Design the inner length of the stiffening cap on top of a bridge girder. The girder is a round tube, 304 mm outside with a 3 mm wall, spanning 10.95 m. Measure from its axis and from mid-span. The cap's top lies 212 mm above the axis and it is 120 mm wide, because the cross plates are cut to that outline. It runs from 0 to 2,330 mm and butts at both ends onto lengths of the same outline. Taken as 1,000 kg at mid-span, the load makes the bare tube sag 42 mm. With an equal cap below, we want less than 20 mm. The cap also carries about eleven cables, up to 13 mm thick, some of which leave to either side between 250 and 500 mm from mid-span. The hall is wet and has ammonia. We need 120 a year.

Stiffness comes from metal far from the tube's axis, so I fold a channel with its back on top and its legs standing on the tube. It is laser cut and folded from 3 mm stainless 304, which resists the ammonia. The legs are 71 mm deep. Two such strips raise the girder's I from 3.2e7 to about 8.8e7 mm⁴, and the sag drops to 15 mm.

The hollow inside is 114 mm wide and takes the cables. Both legs have a mouth from 270 to 460 mm, 37 mm high, with 12 mm corner radii. It stays low, so the back and the upper part of the legs run through, and the stress there is about 70 MPa.

Seven notches, 215 mm long and 10 mm deep, leave tabs along each foot. Along the feet only the tabs are welded, which limits heat and distortion. Both ends are butt welded right through to the next lengths, as the two strips carry nearly two thirds of the bending. The mouth costs one tab on each leg.

CAD program (build123d, mm):

```python
"""Inner upper strip. x runs from mid-span; z = 0 is the strip's top, 212 above the tube's axis."""

import math
from build123d import *

SHEET_T = 3
BEND = 1.5  # inner radius of every fold, in thicknesses
SEAM = 0.1  # gap where a plate is notched round another for welding
TUBE_D = 304
STRIP_W, STRIP_TOP, STRIP_END = 120, 212, 4660  # the folded strips above and below each tube
STRIP_L = STRIP_END / 2  # each half comes in two lengths
STRIP_FOOT = math.sqrt((TUBE_D / 2) ** 2 - (STRIP_W / 2 - SHEET_T) ** 2) + SEAM
STRIP_NOTCHES, STRIP_NOTCH = 7, (215, 10)  # in each length; the tabs between are welded to the tube
DUCT_MOUTHS, DUCT_MOUTH_TOP = ((270, 460), (4370, STRIP_END)), 178  # where cables leave the upper strip


def polar(radius, angle):
    return radius * math.cos(math.radians(angle)), radius * math.sin(math.radians(angle))


def walk(start, heading, t, moves):
    """Stations (point, heading) along the middle of a sheet: a move is a flat's length, or a bend's (angle to the left, inner radius)."""
    at, legs = Vector(start), []
    for move in moves:
        if isinstance(move, tuple):
            turn, side = move[0], math.copysign(90, move[0])
            centre = at + Vector(polar(move[1] + t / 2, heading + side))
            legs.append([(centre + Vector(polar(move[1] + t / 2, heading + turn * k - side)), heading + turn * k) for k in (0, 0.5, 1)])
        else:
            legs.append([(at, heading), (at + Vector(polar(move, heading)), heading)])
        at, heading = legs[-1][-1]
    return legs


def sheet_section(start, heading, t, *moves):
    legs = walk(start, heading, t, moves)
    with BuildSketch() as section:
        with BuildLine():
            for leg in legs:
                for side in (-90, 90):
                    (ThreePointArc if len(leg) == 3 else Line)(*[at + Vector(polar(t / 2, way + side)) for at, way in leg])
            for at, way in (legs[0][0], legs[-1][-1]):
                Line(at + Vector(polar(t / 2, way - 90)), at + Vector(polar(t / 2, way + 90)))
        make_face()
    return section.sketch


def folded(t, *corners):
    """Section of a sheet whose middle line runs through the corners."""
    runs = [Vector(b) - Vector(a) for a, b in zip(corners, corners[1:])]
    ways = [math.degrees(math.atan2(run.Y, run.X)) for run in runs]
    turns = [(b - a + 180) % 360 - 180 for a, b in zip(ways, ways[1:])]
    setback = [0, *((BEND + 0.5) * t * math.tan(math.radians(abs(turn) / 2)) for turn in turns), 0]
    moves = [runs[0].length - setback[1]]
    for k, turn in enumerate(turns, 1):
        moves += [(turn, BEND * t), runs[k].length - setback[k] - setback[k + 1]]
    return sheet_section(corners[0], ways[0], t, *moves)


def channel(w, h, t):
    """A folded U, its back on the x axis and its legs hanging down."""
    return folded(t, ((t - w) / 2, -h), ((t - w) / 2, -t / 2), ((w - t) / 2, -t / 2), ((w - t) / 2, -h))


def outline(*corners, radius=0):
    with BuildSketch() as shape:
        with BuildLine():
            Polyline(*corners, close=True)
        make_face()
        if radius:
            fillet(shape.vertices(), radius)
    face = shape.sketch.face()
    return face if face.normal_at().Z > 0 else -face


def spread(length, count):
    return [length * ((k + 0.5) / count - 0.5) for k in range(count)]


def make_lower_strip():
    with BuildPart() as strip:
        with BuildSketch(Plane.YZ):
            add(channel(STRIP_W, STRIP_TOP - STRIP_FOOT, SHEET_T))
        extrude(amount=STRIP_L)
        with BuildSketch(Plane.XZ):
            with Locations(*[(STRIP_L / 2 + x, STRIP_FOOT - STRIP_TOP) for x in spread(STRIP_L, STRIP_NOTCHES)]):
                Rectangle(STRIP_NOTCH[0], 2 * STRIP_NOTCH[1])
        extrude(amount=STRIP_W, both=True, mode=Mode.SUBTRACT)
    return strip.part


def duct(start, end):
    """The upper strip is also the cable duct; both legs have a mouth."""
    with BuildPart() as strip:
        add(make_lower_strip())
        with BuildSketch(Plane.XZ):
            add(outline((start, -STRIP_TOP), (end, -STRIP_TOP), (end, DUCT_MOUTH_TOP - STRIP_TOP), (start, DUCT_MOUTH_TOP - STRIP_TOP), radius=12))
        extrude(amount=STRIP_W, both=True, mode=Mode.SUBTRACT)
    return strip.part


result = duct(*DUCT_MOUTHS[0])
```
